This is the underside of a 22 g toy quadcopter with a ring guard 102 mm across, 100,000 a year; positions, in mm, run from the floor under its centre, x forward. It stands on the floor and carries four 6 × 12 motors upright at (±18.5, ±18.5), undersides at z 3.9 with two 0.5 leads each; a central 22 × 17 × 7 cell, top at 8.5; and a 0.8 board, underside at 11.2, with 1.2 holes at (±11.7, ±9.3), edge slots at (±13.4, ±8.6), lights below at radius 19.2 on the diagonals and a switch facing +y. The upper shell, waist 26.6 × 23, meets it at z 12, rising from radius 30.5 to z 14.5 at radius 45, with pilots for 1.2 × 6 screws from below, heads 2.3 across, at (±11, ±11.3) and in posts bored 2.75 × 1.65 deep at radius 48.5 diagonally; a knock puts 18 N sideways on the guard between posts.

Motors, cell and board go in from above, so I shape the shell as one open tray in PP, injection moulded, with every hollow open along z.

Each motor gets a cup with a ledge at 3.9 mm. Three crush ribs on a 5.8 mm circle grip the can, and a duct 1.4 mm wide takes its leads up the inner side. The cups reach the floor as feet. The cell's pocket is 23 × 18 mm inside, and its underside stays 0.6 mm off the floor.

Pairs of 0.9 mm prongs locate the board. The screws' wells carry it from below. Spigots of 2.6 mm enter the posts with 0.15 mm of play.

The guard is a channel 4.1 mm wide, 2.6 mm high and 0.9 mm thick, open upward. I estimate 29 MPa in it under the knock, above PP's static yield of about 25, so it may whiten. A thicker wall would cost lift.

CAD program (FreeCAD, mm):

```python
"""Lower shell."""

import math

import FreeCAD as App
import Part
from FreeCAD import Vector

WALL = 0.8
DRAFT = 1.5
FINE_DRAFT = 0.75
SHUT_DRAFT = 3
LEAD_IN = 0.3
SEAM_Z = 12
ROTOR_XY = 18.5
ROTOR_R = ROTOR_XY * math.sqrt(2)
ARM_ANGLE = 45
CORNERS = ((1, 1), (-1, 1), (-1, -1), (1, -1))  # front left, rear left, rear right, front right
BODY_R = 25
ROOM_R = 22.1
BELLY = ((0, 4.3), (11.5, 5.2), (16.5, 6.3), (22, 8), (BODY_R, 9))  # its underside
WAIST_X, WAIST_X_R = 13.3, 22.5
WAIST_Y, WAIST_Y_R = 11.5, 17.5
BODY_EDGE_R = 0.8
DIMPLE_BALL_R, DIMPLE_DEPTH, GATE_D = 1.5, 0.2, 0.7  # a pin gate's scar: a pip in a dimple
LED_R, LED_WINDOW_L, LED_WINDOW_W = 19.2, 3.2, 1.8  # the belly's windows under the four lights
POD_R = 4.15
COLLAR_TOP = 17
FOOT_R, FOOT_EDGE_R = 3.6, 0.8
SLOT_W, SLOT_FLOOR_R, SLOT_TOP, SLOT_TOP_R = 2.3, 2.35, 7.2, 0.7
FOOT_BORE_D, TOE_CORE_W, TOE_CORE_R, GRIP_TOP = 3, 1, 2.7, 7.5
DUCT_W = 1.4
DUCT_R = 4.2
DUCT_FLOOR = 1.6
DUCT_RIB_W = 2.9
FUNNEL_Z, FUNNEL_W = 9, 2.8  # the duct's mouth gathers the leads as the motor goes in
HOOP_R, HOOP_W, HOOP_H = 51, 4.1, 2.6
HOOP_LIP_R = HOOP_H - HOOP_W / 2
LOWER_GUARD_WALL = 0.9
HOOP_IN = HOOP_R - HOOP_W
HOOP_MID = HOOP_R - HOOP_W / 2
LOWER_RIM, UPPER_RIM = 14.5, 24.6
ARM_W, ARM_EDGE_R = 4.2, 0.5
ARM_ROOT, ARM_END = 29, 47.9
RAMP_FROM, RAMP_TO = 30.5, 45  # the seam climbs along the arms
ARM_BOTTOM = ((ARM_ROOT, 9.4), (ARM_END, 12.65))
POST_IN = 46.3
POST_BOSS_D = 4.2
PEG_R = 48.5
PEG_D = 2.6
PEG_H = 1.5
MOTOR_D = 6
MOTOR_L = 12
SEAT_TOP = COLLAR_TOP - WALL
MOTOR_END_PLAY = 0.3  # between a motor and the upper shell's collar over it, for a long motor in a shallow seat
MOTOR_TOP = SEAT_TOP - MOTOR_END_PLAY
MOTOR_Z = MOTOR_TOP - MOTOR_L
MOTOR_FIT, MOTOR_PLAY, RIB_D, RIB_ANGLES = 0.2, 0.1, 0.8, (0, 105, -105)  # crush ribs
CELL_L = 22
CELL_W = 17
CELL_PLAY = 0.5
BAY_Z, BAY_FLOOR, BAY_H, BAY_CORNER_R, BAY_MOUTH_R = 0.6, 0.9, 6.2, 1.6, 0.8  # its underside
CELL_Z = BAY_Z + BAY_FLOOR
BOARD_T = 0.8
BOARD_Z = SEAM_Z - BOARD_T
FORK_ANGLE, FORK_OFF_WALL, PRONG_D, PRONG_PITCH, PRONG_TOP, PRONG_HOLE_D = 21, 1.6, 0.9, 1.9, 14.4, 1.2
FORK_R = WAIST_X_R + WALL + FORK_OFF_WALL
FORK_X, FORK_Y = WAIST_X + WAIST_X_R - FORK_R * math.cos(math.radians(FORK_ANGLE)), FORK_R * math.sin(math.radians(FORK_ANGLE))
FORKS = [App.Placement(Vector(sx * FORK_X, sy * FORK_Y, 0), App.Rotation(Vector(0, 0, 1), 90 - 90 * sx - sx * sy * FORK_ANGLE))
         for sx, sy in CORNERS]  # x points to the wall
SCREW_X, SCREW_Y = 11, 11.3
SCREWS = [(sx * SCREW_X, sy * SCREW_Y) for sx, sy in CORNERS]
SCREW_L = 6
WELL_D = 2.6
WELL_WEB_W = 3.4
CLEAR_D = 1.4
TIP_ROOM = 0.5
PILOT_TOP = 15.9
SCREW_Z = PILOT_TOP - TIP_ROOM - SCREW_L
POST_SCREW_Z = LOWER_RIM - WALL
SWITCH_H = 1.4
SWITCH_WINDOW_W = 5


def lean(height, angle=DRAFT):
    return height * math.tan(math.radians(angle))


def point(x, z):
    """A point on the XZ plane."""
    return Vector(x, 0, z)


def polygon(points):
    """A flat face from its corners."""
    return Part.Face(Part.makePolygon(points + points[:1]))


def revolved(face):
    return face.revolve(Vector(0, 0, 0), Vector(0, 0, 1), 360)


def turned(*points):
    """A solid of revolution about z from the corners (radius, height) of its section."""
    return revolved(polygon([point(r, z) for r, z in points]))


def slab(*points):
    """A plate across y, wider than an arm, from the corners (x, z) of its section."""
    return polygon([Vector(x, -ARM_W, z) for x, z in points]).extrude(Vector(0, 2 * ARM_W, 0))


def spoke(width, at_z, angle):
    """A blade along +x, so wide at that height, whose sides close in upward by the angle."""
    low, high = 0, UPPER_RIM + HOOP_H
    corners = [Vector(0, side * (width / 2 - lean(z - at_z, angle)), z) for side, z in ((-1, low), (1, low), (1, high), (-1, high))]
    return polygon(corners).extrude(Vector(HOOP_R + 1, 0, 0))


def outline(x0, x1, width, radius, z):
    """A rectangle about the x axis with rounded corners; a slot if the radius is half its width."""
    y = width / 2
    if not radius:
        return Part.makePolygon([Vector(x0, -y, z), Vector(x1, -y, z), Vector(x1, y, z), Vector(x0, y, z), Vector(x0, -y, z)])
    a, b, c = x0 + radius, x1 - radius, y - radius
    if c < 1e-6:
        curves = [
            Part.LineSegment(Vector(a, -y, z), Vector(b, -y, z)),
            Part.Arc(Vector(b, -y, z), Vector(x1, 0, z), Vector(b, y, z)),
            Part.LineSegment(Vector(b, y, z), Vector(a, y, z)),
            Part.Arc(Vector(a, y, z), Vector(x0, 0, z), Vector(a, -y, z)),
        ]
    else:
        m = radius * math.sqrt(0.5)
        curves = [
            Part.LineSegment(Vector(a, -y, z), Vector(b, -y, z)),
            Part.Arc(Vector(b, -y, z), Vector(b + m, -c - m, z), Vector(x1, -c, z)),
            Part.LineSegment(Vector(x1, -c, z), Vector(x1, c, z)),
            Part.Arc(Vector(x1, c, z), Vector(b + m, c + m, z), Vector(b, y, z)),
            Part.LineSegment(Vector(b, y, z), Vector(a, y, z)),
            Part.Arc(Vector(a, y, z), Vector(a - m, c + m, z), Vector(x0, c, z)),
            Part.LineSegment(Vector(x0, c, z), Vector(x0, -c, z)),
            Part.Arc(Vector(x0, -c, z), Vector(a - m, -c - m, z), Vector(a, -y, z)),
        ]
    return Part.Wire([curve.toShape() for curve in curves])


def block(x0, x1, width, radius, z, height, angle):
    """A block on an outline at z, whose sides close in by the angle over its height, up or down."""
    inset = lean(abs(height), angle)
    end = outline(x0 + inset, x1 - inset, width - 2 * inset, radius and radius - inset, z + height)
    return Part.makeLoft([outline(x0, x1, width, radius, z), end], True, True)


def crush_rib(diameter, root, tip, lead):
    """A round rib along z that comes to a point over its lead-in."""
    return turned((0, root), (diameter / 2, root), (diameter / 2, tip - math.copysign(lead, tip - root)), (0, tip))


def gate_scar():
    """What a pin gate's dimple takes from an underside at z = 0; the gate's pip stays in its middle."""
    ball = Part.makeSphere(DIMPLE_BALL_R, Vector(0, 0, DIMPLE_DEPTH - DIMPLE_BALL_R))
    return ball.cut(Part.makeCylinder(GATE_D / 2, 4 * DIMPLE_BALL_R, Vector(0, 0, -2 * DIMPLE_BALL_R)))


def polar(radius, angles):
    """Places around the centre, each with its x pointing away from it."""
    return [App.Placement(Vector(radius * math.cos(math.radians(angle)), radius * math.sin(math.radians(angle)), 0),
                          App.Rotation(Vector(0, 0, 1), angle)) for angle in angles]


def placed(shape, places):
    """A copy of the shape at each place."""
    return [shape.transformed(place.toMatrix()) for place in places]


def pod_places():
    """One at each motor, with its x pointing away from the centre."""
    return polar(ROTOR_R, range(ARM_ANGLE, 360, 90))


def arm_places():
    return polar(0, range(ARM_ANGLE, 360, 90))


def post_places():
    return polar(PEG_R, range(ARM_ANGLE, 360, 90))


def edges_between(faces, others):
    other_edges = [edge for face in others for edge in face.Edges]
    return [edge for face in faces for edge in face.Edges if any(edge.isSame(other) for other in other_edges)]


def half_body(inset=0):
    """The body from the seam to its belly; with an inset, the room inside it."""
    points = [point(r, z + inset) for r, z in BELLY]
    flare = lean(SEAM_Z)
    curve = Part.BSplineCurve()
    curve.interpolate(Points=points, InitialTangent=Vector(1, 0, 0), FinalTangent=points[-1] - points[-2])
    sides = Part.makePolygon([points[-1], point(BODY_R, SEAM_Z), point(0, SEAM_Z), points[0]])
    body = revolved(Part.Face(Part.Wire([curve.toShape()] + sides.Edges)))
    for waist, radius, angles in ((WAIST_X, WAIST_X_R, (0, 180)), (WAIST_Y, WAIST_Y_R, (90, 270))):
        cone = Part.makeCone(radius + inset + flare, radius + inset - flare, 2 * SEAM_Z)
        body = body.cut(placed(cone, polar(waist + radius, angles)))
    if inset:
        return body.common(Part.makeCone(ROOM_R - flare, ROOM_R + flare, 2 * SEAM_Z))
    belly = [face for face in body.Faces if isinstance(face.Surface, Part.SurfaceOfRevolution)]
    waists = [face for face in body.Faces if isinstance(face.Surface, Part.Cone)]
    return body.makeFillet(BODY_EDGE_R, edges_between(belly, waists))


def hoop():
    """A half-round hoop that hangs from its rim."""
    half, spring = HOOP_W / 2, LOWER_RIM - HOOP_LIP_R
    sides = Part.makePolygon([point(HOOP_IN, spring), point(HOOP_IN, LOWER_RIM), point(HOOP_R, LOWER_RIM), point(HOOP_R, spring)])
    arc = Part.Arc(point(HOOP_R, spring), point(HOOP_MID, spring - half), point(HOOP_IN, spring))
    return revolved(Part.Face(Part.Wire(sides.Edges + [arc.toShape()])))


def hoop_channel(wall, filling):
    """The channel in a hoop, with rounded lips; the filling stands in it where each post meets it."""
    half = HOOP_W / 2 - wall
    spring = LOWER_RIM - HOOP_LIP_R
    rise = HOOP_LIP_R * math.sqrt(0.5)
    inner, outer = [
        Part.Arc(point(HOOP_MID + side * half, spring),
                 point(HOOP_MID + side * (half + HOOP_LIP_R - rise), spring + rise),
                 point(HOOP_MID + side * (half + HOOP_LIP_R), LOWER_RIM))
        for side in (-1, 1)
    ]
    curves = [
        Part.Arc(point(HOOP_MID + half, spring), point(HOOP_MID, spring - half), point(HOOP_MID - half, spring)),
        inner,
        Part.LineSegment(point(HOOP_MID - half - HOOP_LIP_R, LOWER_RIM), point(HOOP_MID + half + HOOP_LIP_R, LOWER_RIM)),
        outer,
    ]
    channel = revolved(Part.Face(Part.Wire([curve.toShape() for curve in curves])))
    return channel.cut(placed(filling, arm_places()))


def lower_arm():
    """The lower half of an arm along +x."""
    arm = slab(*ARM_BOTTOM, (ARM_END, LOWER_RIM), (RAMP_TO, LOWER_RIM), (RAMP_FROM, SEAM_Z), (ARM_ROOT, SEAM_Z))
    arm = arm.common(spoke(ARM_W, LOWER_RIM, -FINE_DRAFT))
    # Only the edges of the underside run the arm's whole length
    return arm.makeFillet(ARM_EDGE_R, [edge for edge in arm.Edges if edge.BoundBox.XLength > ARM_END - ARM_ROOT - 0.1])


def arm_channel(line, wall):
    """The hollow of an arm's lower half, open to the seam."""
    (x0, z0), (x1, z1) = line
    start, end = ROTOR_R + MOTOR_D / 2 + WALL + MOTOR_PLAY, POST_IN - WALL / 2
    floor = [(x, z0 + (z1 - z0) * (x - x0) / (x1 - x0) + wall) for x in (start, end)]
    return slab(*floor, (end, SEAM_Z + 4), (start, SEAM_Z + 4)).common(spoke(ARM_W - 2 * wall, LOWER_RIM, -FINE_DRAFT))


def lower_pod():
    """A motor's cup, with x pointing away from the centre. Four round-bottomed slots part its foot into toes."""
    slot = block(SLOT_FLOOR_R, SLOT_FLOOR_R + 2 * SLOT_W, SLOT_W, SLOT_W / 2, 0, SLOT_TOP, FINE_DRAFT)
    slot = slot.makeFillet(SLOT_TOP_R, [edge for edge in slot.Edges if edge.CenterOfMass.z > SLOT_TOP - 0.01])
    pod = Part.makeCone(FOOT_R, POD_R, SEAM_Z)
    pod = pod.makeFillet(FOOT_EDGE_R, [edge for edge in pod.Edges if edge.CenterOfMass.z < 0.01])
    # A rib on the inner toe covers the motor's leads
    rib = block(-DUCT_R - WALL, -WALL, DUCT_RIB_W, WALL, DUCT_FLOOR - WALL, SEAM_Z - DUCT_FLOOR + WALL, -FINE_DRAFT)
    return pod.fuse(rib).cut(placed(slot, arm_places()))


def lower_seat():
    """A motor's room in its cup: a ledge over the cored toes, three straight crush ribs that hold the can upright and keep it from turning, and the well, duct and funnel of the leads."""
    free = (MOTOR_D + MOTOR_PLAY) / 2
    shut = free + lean(GRIP_TOP - MOTOR_Z, SHUT_DRAFT)  # behind the cup's slots
    mouth = shut + lean(SEAM_Z - GRIP_TOP, FINE_DRAFT)
    rib = crush_rib(RIB_D, MOTOR_Z, GRIP_TOP + RIB_D, RIB_D)
    seat = turned((0, WALL), (FOOT_BORE_D / 2 - lean(MOTOR_Z), WALL), (FOOT_BORE_D / 2, MOTOR_Z), (free, MOTOR_Z), (shut, GRIP_TOP),
                  (mouth, SEAM_Z - 2 * LEAD_IN), (mouth + LEAD_IN, SEAM_Z), (0, SEAM_Z))
    seat = seat.cut(placed(rib, polar((MOTOR_D - MOTOR_FIT + RIB_D) / 2, RIB_ANGLES)))
    toe_core = block(0, TOE_CORE_R, TOE_CORE_W, 0, MOTOR_Z, WALL - MOTOR_Z, FINE_DRAFT)
    duct = block(-DUCT_R, 0, DUCT_W, 0, DUCT_FLOOR, SEAM_Z - DUCT_FLOOR, -FINE_DRAFT)
    funnel = polygon([Vector(0, -DUCT_W / 2, FUNNEL_Z), Vector(0, DUCT_W / 2, FUNNEL_Z),
                      Vector(0, FUNNEL_W / 2, SEAM_Z), Vector(0, -FUNNEL_W / 2, SEAM_Z)]).extrude(Vector(-DUCT_R, 0, 0))
    return seat.multiFuse(placed(toe_core, polar(0, (-90, 0, 90))) + [duct, funnel])


def cell_bay(inset=0):
    """The box under the belly that holds the cell; with an inset, its inside."""
    edge = CELL_PLAY + WALL - inset
    z = CELL_Z if inset else BAY_Z
    bay = block(-CELL_L / 2 - edge, CELL_L / 2 + edge, CELL_W + 2 * edge, BAY_CORNER_R - inset, z, BAY_H, -FINE_DRAFT)
    return bay.makeFillet(BODY_EDGE_R - inset / 2, [e for e in bay.Edges if e.CenterOfMass.z < z + 0.01])


def window(width, height):
    """A notch through the body's side, open to the seam, with x pointing out."""
    return block(-2 * WALL, 2 * WALL, width + 2 * lean(height, SHUT_DRAFT), 0, SEAM_Z, -height, SHUT_DRAFT)


def prongs():
    """A fork's two prongs, from the board's underside up."""
    tip = PRONG_D / 2 - lean(PRONG_TOP - BOARD_Z, FINE_DRAFT)
    prong = turned((0, BOARD_Z), (PRONG_D / 2, BOARD_Z), (tip, PRONG_TOP - LEAD_IN), (tip - LEAD_IN / 2, PRONG_TOP), (0, PRONG_TOP))
    return Part.makeCompound([prong.translated(Vector(side * PRONG_PITCH / 2, 0, 0)) for side in (-1, 1)])


def fork():
    """The rib under a fork's prongs, which carries the board; x points to the wall, and the outer prong is tied to it up to the seam."""
    rib, tie = [
        block(start - width / 2, FORK_OFF_WALL + WALL + width / 2, width, width / 2, top, BAY_Z - top, -FINE_DRAFT)
        for start, top, width in ((-PRONG_PITCH / 2, BOARD_Z, PRONG_HOLE_D), (PRONG_PITCH / 2 + LEAD_IN, SEAM_Z, WALL))
    ]
    return rib.fuse(tie)


def screw_well(floor, top):
    """The well of a screw's head from below, and the hole for its shank."""
    return turned((0, 0), (WELL_D / 2 + lean(floor, FINE_DRAFT), 0), (WELL_D / 2, floor), (CLEAR_D / 2, floor), (CLEAR_D / 2, top), (0, top))


def lower_skin():
    """The lower shell's outside: belly, cell bay, cups, arms and hoop, with its spigots and the screws' wells."""
    # Spigots, wells for the screws' heads and the gates under the cups
    top = LOWER_RIM + PEG_H
    spigot = turned((0, LOWER_RIM), (PEG_D / 2, LOWER_RIM), (PEG_D / 2, top - LEAD_IN), (PEG_D / 2 - LEAD_IN / 2, top), (0, top))
    wells = placed(screw_well(POST_SCREW_Z, top), post_places())
    wells += [screw_well(SCREW_Z, BOARD_Z).translated(Vector(x, y, 0)) for x, y in SCREWS]
    skin = half_body().multiFuse(
        [cell_bay(), hoop()]
        + placed(lower_pod(), pod_places())
        + placed(lower_arm(), arm_places())
        + placed(spigot, post_places())
    ).removeSplitter()
    return skin.cut(wells + placed(gate_scar(), pod_places()))


def lower_room():
    """All that is hollow in the lower shell"""
    well = WELL_D / 2 + WALL
    openings = placed(window(SWITCH_WINDOW_W, BOARD_T + SWITCH_H), polar(WAIST_Y, [90]))
    led_window = block(-LED_WINDOW_L / 2, LED_WINDOW_L / 2, LED_WINDOW_W, LED_WINDOW_W / 2, FUNNEL_Z, -4 * WALL, DRAFT)
    led_window = led_window.rotated(Vector(0, 0, 0), Vector(0, 0, 1), 90)
    openings += placed(led_window, polar(LED_R, range(ARM_ANGLE, 360, 90)))

    room = half_body(WALL).fuse(cell_bay(WALL))
    # The bay's rounded mouth leads the cell in
    belly = [face for face in room.Faces if isinstance(face.Surface, Part.SurfaceOfRevolution)]
    bay = [face for face in room.Faces if face.CenterOfMass.z < BELLY[0][1] + WALL]
    room = room.makeFillet(BAY_MOUTH_R, edges_between(belly, bay))
    # The wells carry the board, and a web ties each to the nearest wall
    wells = [Part.makeCone(well + lean(BOARD_Z, FINE_DRAFT), well, BOARD_Z, Vector(x, y, 0)) for x, y in SCREWS]
    web = block(0, 2 * well, WELL_WEB_W, 0, BOARD_Z, -BOARD_Z, -FINE_DRAFT)
    webs = placed(web, [
        App.Placement(Vector(x, y, 0), App.Rotation(Vector(0, 0, 1), math.degrees(math.atan2(math.copysign(WAIST_Y + WAIST_Y_R, y) - y, -x))))
        for x, y in SCREWS
    ])
    room = room.cut(wells + webs + placed(fork(), FORKS))

    seats = placed(lower_seat(), pod_places())
    channels = placed(arm_channel(ARM_BOTTOM, LOWER_GUARD_WALL), arm_places())
    boss = turned((0, 0), (POST_BOSS_D / 2 + lean(LOWER_RIM, FINE_DRAFT), 0), (POST_BOSS_D / 2, LOWER_RIM), (0, LOWER_RIM))
    channels.append(hoop_channel(LOWER_GUARD_WALL, boss.translated(Vector(HOOP_MID, 0, 0))))
    return [room] + openings + seats + channels


part = lower_skin().cut(lower_room())
result = part.multiFuse(placed(prongs(), FORKS)).removeSplitter()
Part.show(result)
```
